The cabinet shelf behind the robot's pedestal has a guard along one edge: four upright steel tubes under a top rail. I need the piece that joins those tubes to the shelf.

The shelf is 5 mm steel sheet with an upturned rim. Its flat floor is 618 mm long at that edge, measured between the bends. Take the corner where the flat begins as datum. The tubes are 22 mm outside with 2 mm wall. They stand 12 mm in from the rim's bend, at 12, 210, 408 and 606 mm along. The top rail's upper face is 887 mm above the shelf floor. Assume somebody leans on it with 200 N, square to the edge. Indoors. 60 a year.

The push makes 200 × 0.887 = 177 N m at the shelf. Tubes welded straight to 5 mm sheet would put that into four small rings, so one bar spreads it along the edge.

I use 40 × 12 mild steel flat, sawn to 618 mm, which fills the flat floor from bend to bend. It needs no holes, since shelf and tubes are both steel and can be welded to it. Across its 40 mm width the moment becomes a couple of 177/0.04 = 4.4 kN. Spread over 618 mm of weld, that is only 7 N per millimetre.

The bar's outer edge lies where the rim's bend begins, so it sits flat. Its extra width reaches inward, because the tubes stand near the outer edge.

CAD program (CadQuery, mm):

```python
"""Guard foot. It lies on the shelf floor, z = 0. The datum corner is at x = 530, y = 597; the guard's edge runs along +y from there, and inward is -x."""

import cadquery as cq

SHELF_X = (-370, 540)
SHELF_Y = (587, 1225)
SHELF_T = 5
GUARD_FOOT = (40, 12)  # spreads a push on the guard over the shelf

edge = SHELF_X[1] - 2 * SHELF_T
length = SHELF_Y[1] - SHELF_Y[0] - 4 * SHELF_T

result = (
    cq.Workplane("XY", origin=(edge - GUARD_FOOT[0], SHELF_Y[0] + 2 * SHELF_T, 0))
    .box(GUARD_FOOT[0], length, GUARD_FOOT[1], centered=False)
)
```
